Fourteen leads rise through the hollow base joint of a robot, as a bundle about 29 mm across. They need a smooth lining that keeps them off the motor's shaft, which spins at up to 4,000 rpm.

Datum: the back (top) face of the reducer, z = 0, up positive. The reducer's back has a 40 mm bore, 4 mm deep. Right below it begins the reducer's input, which spins with the motor and has a 46 mm bore. The lining is fixed there, must seal there, and turns with the column. The motor's shaft has a 38 mm bore. At the motor's tail sits a plain bush, bore 36.5 mm, from z −195 to −189.5, fixed to the base; the lining turns in it through ±170°. Below the bush there is room to z −210, above the reducer to z 10.

The motor reaches 85 °C. The leads twist and rub at both mouths. 100 a year.

Acetal runs dry in the bush and has no hard edge to cut a lead, so the tube is turned from thick-walled acetal stock. A mould wouldn't pay at 100 a year.

The bundle needs 29 mm and the shaft leaves 38 mm. A 32 mm bore and a 36 mm outside give 1.5 mm round the leads, 2 mm of wall and 1 mm to the spinning shaft.

It hangs by a 46 mm collar, 3 mm thick, on the reducer's back. Below that a plug is pressed into the 40 mm bore, with a groove for a 2 mm O-ring.

The lower end stays free. At 85 °C the diameter grows 36 × 0.00011 × 65 = 0.26 mm, about half of the bush's play, and the length grows 1.4 mm. The tube ends at z −199, 4 mm past the bush, so it can't slip out. The top mouth has a 1.5 mm chamfer where the leads bend away.

CAD program (build123d, mm):

```python
"""A1 guide tube."""

from build123d import *

LEAD = 0.5
PRESS = 0.08
GROOVE = (2.8, 1.6)
TUBE_A1 = (36, 32, 46, 199)
TUBE_A1_RING = (40, -2.4)
CUT = Mode.SUBTRACT


def turned(profile):
    """A solid of revolution about Z through (diameter, z) points; a third value chamfers that corner."""
    points = []
    for before, here, after in zip(profile[-1:] + profile[:-1], profile, profile[1:] + profile[:1]):
        corner = Vector(here[0] / 2, 0, here[1])
        points += [corner + (Vector(p[0] / 2, 0, p[1]) - corner).normalized() * here[2] for p in (before, after)] if len(here) > 2 else [corner]
    return Solid.revolve(Face(Wire.make_polygon(points)), 360, Axis.Z)


def ring_groove(bore, z):
    """For an O-ring that seals in that bore."""
    width, depth = GROOVE
    add(turned([(bore - 2 * depth, z - width / 2), (bore + 1, z - width / 2), (bore + 1, z + width / 2), (bore - 2 * depth, z + width / 2)]), mode=CUT)


def tube_a1_profile():
    """Hangs by its collar in the back of the A1 unit, where an O-ring keeps it tight; its foot runs in the motor's bush."""
    (d, bore, collar, length), plug = TUBE_A1, TUBE_A1_RING[0] + PRESS
    return [(bore, -length, LEAD), (d, -length, LEAD), (d, -5), (plug, -5, 0.3), (plug, 0), (collar, 0), (collar, 3, LEAD), (bore, 3, 1.5)]


with BuildPart() as tube:
    add(turned(tube_a1_profile()))
    ring_groove(*TUBE_A1_RING)

result = tube.part
```
